- Job: hold the gearmotor of a couch turntable so that its pinion meshes with the ring gear.
- Datum: pinion axis, x toward the ring's centre 420 mm away, z up from the steel seat's top.
- The gearmotor hangs below z = 0. Its top face has M8 threads at x, y = ±53; a 31 mm shaft shoulder rises from it.
- The pinion is 120 across its tips, starts at z = 7.5 and is 42 wide.
- The seat has a notch 150 wide, open outward and closed at x = 70, with M10 threads at x = −50 and 10, y = ±100.
- The ring's teeth, 372 in tip radius, turn above z = 8.5.
- Peak tooth force: 4.1 kN along y.
- Motor and pinion come out together, outward.
- Floor pit, with dust and some cleaning water. 15 a year.

The motor has to bridge an open notch in very little height, so a flat plate does it: 240 × 140 × 6 mm, laser-cut from S355, drilled and painted. It overlaps the seat by 45 mm on each side of the notch.

Six millimetres is a narrow choice. The M8 countersunk heads need 5 mm, and the plate's top then stays 2.5 mm under the ring's teeth and 1.5 mm under the pinion. The inner motor screws lie beneath the teeth, so their heads must be flush.

The tooth force acts 28.5 mm up and tilts the plate with 117 N m. Half of that on each side of the 40 mm shaft hole gives 58,000/(100 × 6²/6) = 97 MPa, well inside S355.

The four 11 mm holes take M10 bolts from above, outside the teeth, and leave 0.5 mm each way for setting the mesh. With these bolts out, the whole drive slides clear.

The model, in CadQuery:

```python
"""Motor carrier."""

import cadquery as cq


def grid(xs, ys):
    return [(x, y) for x in xs for y in ys]


def pair(size, centre=0):
    return (centre - size, centre + size)


CLEAR = {3: 3.4, 4: 4.5, 5: 5.5, 6: 6.6, 8: 9, 10: 11, 12: 13.5, 16: 17.5, 20: 22, 24: 26}
SUNK_HEAD = {3: 6.72, 4: 8.96, 5: 11.2, 6: 13.44, 8: 17.92, 10: 22.4, 12: 26.88, 16: 33.6}


def worm_holes(size):
    return grid(pair(size["square"] / 2), pair(size["square"] / 2))


CARRIER_T = 6
TABLE_DRIVE = dict(box=130, depth=92, square=106, screw=8, motor=76, length=200, shaft=25)
CARRIER_BOLTS = grid((-50, 10), pair(100))

result = (
    cq.Workplane("XY")
    .box(140, 240, CARRIER_T, centered=(True, True, False))
    .edges("|Z")
    .fillet(10)
    .faces(">Z")
    .workplane(origin=(0, 0, CARRIER_T))
    .hole(40)
    # Holes for ISO 10642 screws whose heads lie flush with the top.
    .pushPoints(worm_holes(TABLE_DRIVE))
    .cskHole(CLEAR[8], SUNK_HEAD[8], 90)
    .pushPoints(CARRIER_BOLTS)
    .hole(CLEAR[10])
)
```
